Two straps hold a 28 kg battery down in a transport robot, 120 straps a year, and come off when the battery is changed. The battery is 246 mm wide and its top stands 137 mm above the steel decks at both sides. Each deck has an M8 thread 153 mm from the battery's centreline. Foam pads, 4 mm thick and centred 95 mm to each side, go between strap and battery and should be squeezed by about 30%. A cable socket on the battery's flank begins 24 mm from the strap's centre line. If the vehicle is tipped over in transport, the straps bear the battery's whole weight, 275 N. They stand 150 mm apart, and the battery's middle lies between them, only 23.5 mm from one, which therefore bears 232 N. The space is dry but gets some oil mist.

I fold the strap from 2 mm galvanised sheet: four bends make a hat with two feet. The zinc is already on the sheet, so it needs no coating, and the bare cut edges are acceptable in a dry bay.

Inside, the hat is 251 mm wide, which leaves 2.5 mm at each side of the battery. Its top is 139.8 mm above the decks, so the 4 mm foam is pressed to 2.8 mm when the feet are screwed down. The height sets the squeeze, and the fitter can't overtighten it.

The strap is 30 mm wide, 15 mm to each side of its centre line, and clears the socket by 9 mm. Tipped over, each pad of the more heavily loaded strap pushes with 116 N, 31.5 mm from the leg: 3.65 Nm on a section of 30 × 2²/6 = 20 mm³, about 183 MPa. Ordinary folding grades such as DX51D guarantee no yield strength, so the sheet for both straps must be ordered as S250GD, which guarantees 250 MPa. Each foot has one 9 mm hole for its M8 screw.

CAD program (CadQuery, mm):

```python
"""Battery strap."""

import cadquery as cq

skin_t = 2
floor_z = 58
deck_z = 138
battery_w = 246
battery_h = 215
battery_z = floor_z + skin_t
strap_x = 153
foam_gap = 2.8
CLEAR = {3: 3.4, 4: 4.5, 5: 5.5, 6: 6.6, 8: 9, 10: 11, 12: 13.5}

half, top, toe = battery_w / 2 + skin_t + 0.5, battery_z + battery_h + foam_gap - deck_z, strap_x + 14

# the section of the bent sheet
inside = [(-toe, 0), (-half, 0), (-half, top), (half, top), (half, 0), (toe, 0)]
outside = [
    (toe, skin_t),
    (half + skin_t, skin_t),
    (half + skin_t, top + skin_t),
    (-half - skin_t, top + skin_t),
    (-half - skin_t, skin_t),
    (-toe, skin_t),
]
part = cq.Workplane("XZ").polyline(inside + outside).close().extrude(15, both=True)

# bends: outer radius, then inner radius
part = part.edges("|Y and (<Z or >Z) and (not (<X or >X))").fillet(2 * skin_t)
part = (
    part.edges("|Y and (not (<X or >X))")
    .filter(lambda e: min(abs(e.Center().z - skin_t), abs(e.Center().z - top)) < 0.01)
    .fillet(skin_t)
)

# strap bolts
result = (
    part.copyWorkplane(cq.Workplane("XY"))
    .pushPoints([(-strap_x, 0), (strap_x, 0)])
    .circle(CLEAR[8] / 2)
    .cutBlind(skin_t)
)
```
